Design the blade for the left row of a double-inlet fan wheel: 18 to a row, 720 a year. The air carries abrasive dust, most of it close to the disc.

Datum is the disc's face and the wheel's axis. The blade is welded to the disc, which has a radius of 600 mm, and to a shroud. The shroud's inner face is 218 mm from the disc outside 525 mm radius. Further in it curves away from the disc with a 160 mm radius, down to an eye of 388 mm radius. Seen from the eye, the wheel turns anticlockwise at 1,480 rpm.

The blade must lean backward and leave the rim at 43 degrees to the tangent. A wear strip, 185 x 35 x 5 mm, is welded to the pressure face 25 mm off the disc. Stress may reach two-thirds of yield.

Solid plate suits the dust: it has no hollow to fill and thickness to lose. The blade is 16 mm S355, laser cut and rolled to a single radius of 1,200 mm, measured on the pressure face, which turns the entry angle to about 30 degrees.

Centrifugal load bends it between disc and shroud. Near the rim that is 1.32 N/mm² over a 218 mm strip, about 185 MPa if both edges only rest. The limit is 237 MPa. A 10 mm plate would reach about 295 MPa.

The leading edge is notched beside the disc, with a 35 mm radius at the notch's corner, so the densest dust does not strike a full edge there. A 16 mm high foot carries on below the notch to lengthen the weld at the disc.

The outer edge is milled to the shroud's curve through the whole thickness, with a fitting gap of 0.2 mm, measured radially, on the curve and none on the flat, because a square-cut edge would gape on one side and spoil the weld.

The part in CadQuery (millimetres):

```python
"""Left blade.

The origin is the tip of the pressure face, at the disc's face. From there x runs inward
along the blade's tangent, and the blade grows toward -y, away from the disc.
The wheel's axis runs along y through WHEEL_CENTRE.
"""

from math import cos, radians, sin
import cadquery as cq

WHEEL_R = 600
ROW_W = 218  # clear width of one blade row at the rim
FLARE_START, FLARE_R = 525, 160  # the shroud's gas side is flat outside FLARE_START
FIT_UP = 0.2  # gap a side for fitting welded pieces together
BLADE_T = 16
BLADE_R, EXIT_ANGLE = 1200, 43  # backward curved; radius of the pressure face
BLADE_L, BLADE_W = 300, 280  # far corner of the leading edge, before the flare trims it
ROOT_L, HORN_W = 305, 16  # length at the disc
SCALLOP, SCALLOP_R = (200, 58), 35  # corner of the dust notch in the leading edge
EXIT = radians(EXIT_ANGLE)
WHEEL_CENTRE = (WHEEL_R * sin(EXIT), 0, WHEEL_R * cos(EXIT))


def blade_outline(hand):
    """A prism of the blade's outline, tall enough to pass through the curve."""
    points = [(0, 0), (ROOT_L, 0), (ROOT_L, HORN_W), SCALLOP, (BLADE_L, BLADE_W), (0, BLADE_W)]
    return (
        cq.Workplane("XY", origin=(0, 0, -50))
        .polyline([(x, hand * y) for x, y in points])
        .close()
        .extrude(200)
        .edges("|Z")
        .edges(cq.selectors.NearestToPointSelector((SCALLOP[0], hand * SCALLOP[1], 50)))
        .fillet(SCALLOP_R)
    )


def rolled_plate(outline, thickness):
    """The outline laid on the blade's curve; a positive thickness grows on the hollow side."""
    drum = cq.Solid.makeCylinder(
        BLADE_R, 2 * WHEEL_R, cq.Vector(0, -WHEEL_R, BLADE_R), cq.Vector(0, 1, 0)
    )
    curve = cq.Workplane(obj=drum).faces("%CYLINDER").val()
    face = curve.intersect(outline.val()).Faces()[0]
    return cq.Workplane(obj=face.thicken(-thickness))


hand = -1

flare = (
    cq.Workplane(cq.Plane(origin=WHEEL_CENTRE, xDir=(1, 0, 0), normal=(0, 0, hand)))
    .moveTo(2 * WHEEL_R, ROW_W)
    .lineTo(FLARE_START - FIT_UP, ROW_W)
    .tangentArcPoint((-FLARE_R, FLARE_R))
    .lineTo(2 * WHEEL_R, ROW_W + FLARE_R)
    .close()
    .revolve(360, (0, 0, 0), (0, 1, 0))
)

result = rolled_plate(blade_outline(hand), BLADE_T).cut(flare)
```
